- A fixed elbow for a display robot's left arm, bent 60° forward. It should look like a chunky round limb, about 100 mm thick.
- Datum: where the axes of upper arm and forearm cross.
- Each side has two aluminium tubes. A 50 mm tube lies 13 mm outward and 14 mm back of the limb's axis; a 28 mm tube lies 24 mm inward and 20 mm forward. "Back" turns with the bend.
- The upper tubes end 16 mm above the datum, the forearm's 130 mm below it along the forearm.
- A 4 × 60 mm pin crosses each thick tube 9 mm from its end, driven from the body's side.
- A 3 mm cable passes from thick tube to thick tube.
- The robot's body stands 54 mm inward of the axis.
- Load: 22 N m of bending at the forearm's end when a visitor leans on the hand.
- One a year, indoors.

Four skewed sockets in a bent round body are awkward to machine, and one a year pays for no mould. PA12 powder printing gives it in one piece.

The body is 102 mm across, which leaves 3 mm to the robot's side. It runs 36 mm up and 150 mm down the forearm, so every tube enters 20 mm. The walls are 2.5 mm, thickened to 3.75 over the last 25 mm, where the forearm bears. At 22 N m the 2.5 mm section sees only 22,000 / 19,000 = 1.2 MPa, so the sockets matter more. They have walls of about 6.4 mm, or 5.6 where a thin tube lies nearest the skin, and 0.3 mm of clearance for epoxy. At the top the rounded edge tapers that 5.6 to 0.6 mm at the very rim.

Each tube seats on a narrow ledge. Behind it the socket stays open, 47 or 25 mm wide. Powder drains out there, and the cable passes. The pins lock the thick tubes if the glue fails. The top edge is rounded 5 mm and the lower one 2.

The part in OpenSCAD (millimetres):

```openscad
// Left elbow.

$fn = 180;
eps = 0.01;

LIMB_D = 102;
LIMB_WALL = 2.5;
LIMB_EDGE = 2;
ELBOW_EDGE = 5;
ELBOW_TOP = 36;
ELBOW_BEND = 60;
ELBOW_L = 150;
TUBES = [[50, [13, 14]], [28, [-24, -20]]];  // thick, thin: diameter, place
SOCKET_DEEP = 20;
SOCKET_WALL = 6.5;
SOCKET_PLAY = 0.3;
CROSS_PIN_AT = 9;
CROSS_PIN_L = 60;
WRIST_D = 110;

module make_ring(outside, inside, length) {
    difference() {
        cylinder(d = outside, h = length);
        translate([0, 0, -eps]) cylinder(d = inside, h = length + 2 * eps);
    }
}

// A round bar up to z = length, its top edge rounded; it reaches below z = 0 for the mitre.
module bar(d, length, edge) {
    r = d / 2;
    rotate_extrude()
        hull() {
            translate([0, -r]) square([r, r + length - edge]);
            square([r - edge, length]);
            if (edge > 0)
                translate([r - edge, length - edge]) circle(edge);
        }
}

// A round bar through the elbow, mitred at the bend.
module mitred(d, top, length, top_edge = 0, end_edge = 0) {
    room = 2 * ELBOW_L;
    intersection() {
        bar(d, top, top_edge);
        rotate([-ELBOW_BEND / 2, 0, 0])
            translate([-room / 2, -room / 2, 0]) cube(room);
    }
    intersection() {
        rotate([-ELBOW_BEND, 0, 0])
            mirror([0, 0, 1]) bar(d, length, end_edge);
        rotate([-ELBOW_BEND / 2, 0, 0])
            translate([-room / 2, -room / 2, eps - room]) cube(room);
    }
}

// Walls round both tubes in a limb's room; the tubes run along way * z.
module socket_walls(way) {
    for (tube = TUBES)
        translate([tube[1].x, tube[1].y, way * SOCKET_DEEP * 0.75])
            cylinder(r = tube[0] / 2 + SOCKET_WALL, h = SOCKET_DEEP * 1.5 + 2 * LIMB_WALL, center = true);
}

// Seats for both tubes, open behind a ledge, and the cross pin's hole from the inner side.
module sockets(way) {
    for (tube = TUBES)
        translate([tube[1].x, tube[1].y, 0]) {
            translate([0, 0, way * SOCKET_DEEP])
                cylinder(d = tube[0] + SOCKET_PLAY, h = 2 * SOCKET_DEEP, center = true);
            cylinder(r = tube[0] / 2 - 1.5, h = 2 * LIMB_WALL + 1, center = true);
        }
    thick = TUBES[0][1];
    translate([thick.x + CROSS_PIN_L / 2, thick.y, way * CROSS_PIN_AT])
        rotate([0, -90, 0]) cylinder(d = 4, h = WRIST_D);
}

module elbow_upper_end() {
    translate([0, 0, ELBOW_TOP - SOCKET_DEEP]) children();
}

module elbow_lower_end() {
    rotate([-ELBOW_BEND, 0, 0])
        translate([0, 0, SOCKET_DEEP - ELBOW_L]) children();
}

module elbow_room() {
    difference() {
        mitred(LIMB_D - 2 * LIMB_WALL, ELBOW_TOP - LIMB_WALL, ELBOW_L - LIMB_WALL,
               top_edge = ELBOW_EDGE - LIMB_WALL);
        elbow_upper_end() socket_walls(1);
        elbow_lower_end() socket_walls(-1);
        elbow_lower_end()
            translate([0, 0, 2 * LIMB_WALL - 2 * SOCKET_DEEP])
                make_ring(LIMB_D, LIMB_D - 3 * LIMB_WALL, 2 * SOCKET_DEEP);  // a thicker wall where the forearm bears
    }
}

module left_elbow() {
    difference() {
        mitred(LIMB_D, ELBOW_TOP, ELBOW_L, top_edge = ELBOW_EDGE, end_edge = LIMB_EDGE);
        elbow_room();
        elbow_upper_end() sockets(1);
        elbow_lower_end() sockets(-1);
    }
}

left_elbow();
```
